This piece lets product into a DN 50 sanitary relief valve from below and carries the seat. Heights count from its lower end, which is welded to 53 x 1.5 mm pipe.

The housing's joint face is at 30. Above it the housing has a 76 mm register, 3 deep, then a 72 mm sealing bore up to 41.7. Its side outlet has its floor at 42, and product must drain there. An O-ring, 66.5 x 3, seals at the wetted edge. A clamp with 15 degree flanks and an 83 mm opening grips both flanges; the housing's is 94 across and 2 thick at the rim.

The plug closes at 52: a flat metal ring, 54.2 to 59 across, with a 3 mm rubber bead inside it on a 48 circle and a skirt outside it that hangs 2 lower. It presses with up to 2.55 kN.

Flow 20 m³/h, 10 bar, steam at 140 °C, 250 N sideways 374 up. 1,000 a year.

Seat, spigot and joint face have to be true to each other, so they are turned in one chucking, from 316 stainless hollow bar, and polished.

The throat is 42 mm, which gives 4.0 m/s at full flow. The seat round it is 57 mm across, lies under both bead and metal ring, and stays 1 mm a side inside the plug's skirt. It stands on a shoulder at 42.5, just above the outlet's floor, so the shoulder drains; a 5 mm radius joins them.

A 75.9 mm register centres the port. The spigot above it is 71.6 mm and stays clear. The O-ring's bed leaves 2.4 mm for the 3 mm cord, a 20% squeeze. It is round toward the product, with a 0.3 mm lip to keep the ring in.

The flange's back runs at the clamp's 15 degrees right down to the tube. The sideways pull gives 94 Nm at the weld, 31 MPa in the 1.5 mm wall.

The model, in CadQuery:

```python
"""Bottom port."""

from math import radians, sqrt, tan
import cadquery as cq

FIT = 0.1
PLAY = 0.2
SQUEEZE = 0.2
TUBE_R, TUBE_BORE_R = 53 / 2, 50 / 2  # DIN 11850 DN 50
FLANGE_R, FLANGE_T, FLANGE_TAPER = 47, 2, 15
BORE_R = 36
REGISTER_R = 38
REGISTER_H = 3
SPIGOT_H, JOINT_CORD, JOINT_LIP = 12.5, 3, 0.3  # the port's shoulder lies above the outlet's floor and drains; a thin lip keeps the O-ring
JOINT_RING_R, JOINT_RING_AT = BORE_R - (0.5 - SQUEEZE) * JOINT_CORD, SPIGOT_H - JOINT_LIP - JOINT_CORD / 2  # centre of the ring's round bed
JOINT_ROOM = 0.3  # half of the room behind the ring, which fills 84% of its bed
JOINT_BED_AT = JOINT_RING_AT - JOINT_CORD / 2 - 2 * JOINT_ROOM
CENTRING_R, SPIGOT_R = REGISTER_R - FIT / 2, BORE_R - PLAY  # of the port; the housing's registers and bores are finished after welding
PORT_H, THROAT_R, SEAT_R, SEAT_H, THROAT_H = 30, 21, 28.5, 22, 4
SEAT_Z = PORT_H + SEAT_H


def outline(*corners):
    """A half section to revolve about Z, through corners (r, z) or (r, z, fillet radius)."""
    points = [corner[:2] for corner in corners]
    section = cq.Sketch().polygon(points + points[:1])
    for r, z, *radius in corners:
        if radius:
            section = section.reset().vertices(cq.selectors.NearestToPointSelector((r, z, 0))).fillet(radius[0])
    return section.reset()


def joint_groove(face, way):
    """The bed of a housing O-ring, at the end of a spigot that points that way from the joint's face.
    It is round toward the product, where the ring bulges out flush and leaves no dead room; the square corners behind it take up swelling."""
    back, at, end = (face + way * z for z in (JOINT_BED_AT, JOINT_RING_AT, SPIGOT_H))
    cord = JOINT_CORD / 2
    return (
        cq.Workplane("XZ")
        .moveTo(BORE_R, back)
        .lineTo(BORE_R, end)
        .lineTo(JOINT_RING_R, end)
        .lineTo(JOINT_RING_R, at + way * cord)
        .threePointArc((JOINT_RING_R - cord * sqrt(0.5), at + way * cord * sqrt(0.5)), (JOINT_RING_R - cord, at))
        .lineTo(JOINT_RING_R - cord, back)
        .close()
        .revolve(360, (0, 0, 0), (0, 1, 0))
    )


def flank(r):
    """A clamp flange's thickness at radius r."""
    return FLANGE_T + (FLANGE_R - r) * tan(radians(FLANGE_TAPER))


step = PORT_H + REGISTER_H - PLAY
section = outline((TUBE_BORE_R, 0), (TUBE_R, 0), (TUBE_R, PORT_H - flank(TUBE_R), 3), (FLANGE_R, PORT_H - FLANGE_T, 0.5), (FLANGE_R, PORT_H),
                  (CENTRING_R, PORT_H), (CENTRING_R, step, 0.5), (SPIGOT_R, step), (SPIGOT_R, PORT_H + SPIGOT_H), (SEAT_R, PORT_H + SPIGOT_H, 5),
                  (SEAT_R, SEAT_Z, 0.5), (THROAT_R, SEAT_Z, 0.5), (THROAT_R, SEAT_Z - THROAT_H), (TUBE_BORE_R, PORT_H + REGISTER_H))
port = cq.Workplane("XZ").placeSketch(section).revolve(360, (0, 0, 0), (0, 1, 0))

result = port.cut(joint_groove(PORT_H, 1))
```
